- Closes the open side of a small robot arm's hollow upright and keeps its leads in. 150 a year; opened for repairs.
- Datum: turning axis, z = 0 on the base's rim; the upright's open face is at y = −23, outside toward −y.
- Upright's outline: foot from x = −17 to 11, knees at (−11.2, 37.5) and (17.6, 43), round head of radius 14 at (−20.5, 62). Walls 1.5 thick.
- Screw pilots for 2 × 8 screws at (−6, 35) and (11.5, 36).
- A servo, 22.6 × 12, stands out to y = −33. Its shaft is at the head's centre, 6 from its upper front end, and its long side falls rearward at 43°. A 3.6 mm wide lead leaves that end at y = −29.5 and must come inside.
- Two lead couplings end at y = −22.8, x = 0 to 8, z = 3 to 26, and must not fall out.
- The foot passes over the rim and a ring 1.2 high, radius 24.6 to 26.2.
- The foot is let into the upright's disc, radius 31 and 3.2 thick from z = 0, which is cut away outside the open face as far as x = 11.4.

Nothing loads this piece beyond the leads behind it, so it is a light PLA shell, printed on its outer face with the hollow upward.

It follows the upright's outline and is 5 mm thick. A 2 mm skin leaves 3 mm inside for leads. Solid bosses remain round the two screws, whose heads are sunk 2 mm.

The servo stands out past the cover, so a 23 × 12.4 mm window lets it through. A notch 5 mm wide at the window's upper end leads the cable back inside.

Two lips reach 2 mm into the upright, with 0.2 mm of play to its walls, and find the position before the screws go in. A pad in the hollow lies over the couplings and holds them to within 0.2 mm. The foot is cut 0.2 mm clear of the rim and 1.6 mm high over the ring, so it never rubs.

The foot's rear flank is cut back to x = 11.2 up to z = 3.4, which gives 0.2 mm of play to the disc's edge and over its top. On the upright's plain outline the foot would widen to x = 11.49 at the disc's top, and overlap the disc's edge at x = 11.4 by 0.09 mm.

CAD program (FreeCAD, mm):

```python
"""Shoulder cover. Its inner face lies on z = 0, which is the brief's y = -23, and z points outward; x is the brief's x, and y is the brief's z."""

import math
import FreeCAD as App
import Part
from FreeCAD import Vector

SERVO_L, SERVO_W, SERVO_END = 22.6, 12, 6
SERVO_MID = SERVO_L / 2 - SERVO_END
COUPLER = (17, 10.4, 4)
POCKET_PLAY = 0.2
LEAD_IN = 0.4
SMALL_CLEAR = 2.4
SMALL_HEAD = 4.6
RING_OUT = 26.2
RACE_DEPTH = 1.6
DISC_D = 62
DISC_T = 3.2
SHOULDER_X, SHOULDER_H, HEAD_R = -20.5, 62, 14
CHEEK_OUT = -23
COVER_T = 5
CHEEK_WALL = 1.5
LIP_SPAN = (6, 28)
CHEEK_FOOT, KNEE_FRONT, KNEE_REAR = (-17, 11), (-11.2, 37.5), (17.6, 43)
COVER_SCREWS, COVER_SINK, COVER_SKIN, BOSS_D = [(-6, 35), (11.5, 36)], 2, 2, 6
SERVO_SLOPE = 43
NEST_X = 4
NEST_PITCH = COUPLER[2] + POCKET_PLAY
NEST_W = 2 * NEST_PITCH + POCKET_PLAY
NOTCH_W, NOTCH_L = 5, 4.8


def polar(r, angle):
    return Vector(r * math.cos(math.radians(angle)), r * math.sin(math.radians(angle)), 0)


def heading(v):
    return math.degrees(math.atan2(v.y, v.x))


def tangent(point, centre, r, side):
    """Where a line from the point touches the circle."""
    way = point - centre
    return centre + polar(r, heading(way) + side * math.degrees(math.acos(r / way.Length)))


def rounded(before, corner, after, r):
    """The arc that rounds a corner between two straight lines."""
    a = (before - corner).normalize()
    b = (after - corner).normalize()
    half = a.getAngle(b) / 2
    middle = (a + b).normalize()
    reach = r / math.tan(half)
    return Part.Arc(corner + a * reach, corner + middle * (r / math.sin(half) - r), corner + b * reach)


def cheek_outline(inset=0.0):
    """The side view of the upright and its cover."""
    head = Vector(SHOULDER_X, SHOULDER_H, 0)
    knee_front, knee_rear = Vector(*KNEE_FRONT, 0), Vector(*KNEE_REAR, 0)
    foot_front, foot_rear = Vector(CHEEK_FOOT[0], 0, 0), Vector(CHEEK_FOOT[1], 0, 0)
    over, under = tangent(knee_rear, head, HEAD_R, 1), tangent(knee_front, head, HEAD_R, -1)
    front = rounded(under, knee_front, foot_front, 2)
    rear = rounded(foot_rear, knee_rear, over, 12)
    outline = [
        Part.LineSegment(under, front.StartPoint),
        front,
        Part.LineSegment(front.EndPoint, foot_front),
        Part.LineSegment(foot_front, foot_rear),
        Part.LineSegment(foot_rear, rear.StartPoint),
        rear,
        Part.LineSegment(rear.EndPoint, over),
        Part.Arc(over, head + polar(HEAD_R, 135), under),
    ]
    face = Part.Face(Part.Wire([c.toShape() for c in outline]))
    if inset:
        face = face.makeOffset2D(-inset)
    return face


def cheek_room():
    """The hollow between upright and cover, less the bosses of the cover's screws."""
    depth = COVER_T - COVER_SKIN
    solids = [Part.makeBox(DISC_D, 2 * DISC_T, depth, Vector(-DISC_D / 2, -DISC_T, 0))]
    for (x, z), side in zip(COVER_SCREWS, (-1, 1)):
        low, high = Vector(x, z - BOSS_D / 2, 0), Vector(x, z + BOSS_D / 2, 0)
        out = Vector(side * BOSS_D, 0, 0)
        boss = Part.Wire([
            Part.Arc(low, Vector(x - side * BOSS_D / 2, z, 0), high).toShape(),
            Part.LineSegment(high, high + out).toShape(),
            Part.LineSegment(high + out, low + out).toShape(),
            Part.LineSegment(low + out, low).toShape(),
        ])
        solids.append(Part.Face(boss).extrude(Vector(0, 0, depth)))
    room = cheek_outline(CHEEK_WALL).extrude(Vector(0, 0, depth))
    for solid in solids:
        room = room.cut(solid)
    return room


def rim(shape, z):
    return [e for e in shape.Edges if abs(e.CenterOfMass.z - z) < 1e-4 and e.CenterOfMass.y > 1]


cover = cheek_outline().extrude(Vector(0, 0, COVER_T))
cover = cover.makeChamfer(1, rim(cover, COVER_T))
cover = cover.makeChamfer(0.4, rim(cover, 0))
cover = cover.cut(cheek_room())

# a pad keeps the couplings in their nest
pad = Part.makeBox(NEST_W - 2, COUPLER[0] / 2, COVER_T - COVER_SKIN,
                   Vector(NEST_X - (NEST_W - 2) / 2, DISC_T + COUPLER[0] / 4, 0))
cover = cover.fuse(pad).removeSplitter()

# its foot clears the drum's rim and ring
axis = Vector(0, 0, CHEEK_OUT)
cover = cover.cut(Part.makeCylinder(DISC_D, POCKET_PLAY, axis, Vector(0, 1, 0)))
cover = cover.cut(Part.makeCylinder(RING_OUT + LEAD_IN, RACE_DEPTH, axis, Vector(0, 1, 0)))

# its rear flank, which widens upward, is cut back to clear the disc's edge
cover = cover.cut(Part.makeBox(COVER_T, DISC_T + POCKET_PLAY, COVER_T,
                               Vector(CHEEK_FOOT[1] + POCKET_PLAY, 0, 0)))

# two lips find the upright's walls
lips = cheek_outline(CHEEK_WALL + POCKET_PLAY).extrude(Vector(0, 0, COVER_T))
lips = lips.cut(cheek_outline(2 * CHEEK_WALL + POCKET_PLAY).extrude(Vector(0, 0, COVER_T)))
lips = lips.common(Part.makeBox(DISC_D, LIP_SPAN[1] - LIP_SPAN[0] - 2, COVER_T,
                                Vector(-DISC_D / 2, LIP_SPAN[0] + 1, 0)))
cover = cover.fuse(lips.translated(Vector(0, 0, -COVER_SKIN))).removeSplitter()
cover = cover.makeChamfer(0.3, [e for e in cover.Edges if abs(e.CenterOfMass.z + COVER_SKIN) < 1e-4])

length, width = SERVO_L + 2 * POCKET_PLAY, SERVO_W + 2 * POCKET_PLAY
servo = Part.makeBox(length, width, COVER_T, Vector(SERVO_MID - length / 2, -width / 2, 0))
notch = Part.makeBox(2 * NOTCH_L, NOTCH_W, COVER_T, Vector(-SERVO_END - NOTCH_L, -NOTCH_W / 2, 0))
notch = notch.makeFillet(1, [e for e in notch.Edges if abs(e.CenterOfMass.z - COVER_T / 2) < 1e-4])
slope = App.Placement(Vector(SHOULDER_X, SHOULDER_H, 0), App.Rotation(Vector(0, 0, 1), -SERVO_SLOPE))
opening = servo.fuse(notch).removeSplitter().transformed(slope.toMatrix())
cover = cover.cut(opening)

for x, y in COVER_SCREWS:
    cover = cover.cut(Part.makeCylinder(SMALL_CLEAR / 2, COVER_T, Vector(x, y, 0)))
    cover = cover.cut(Part.makeCylinder(SMALL_HEAD / 2, COVER_SINK, Vector(x, y, COVER_T - COVER_SINK)))

result = cover.removeSplitter()
Part.show(result)
```
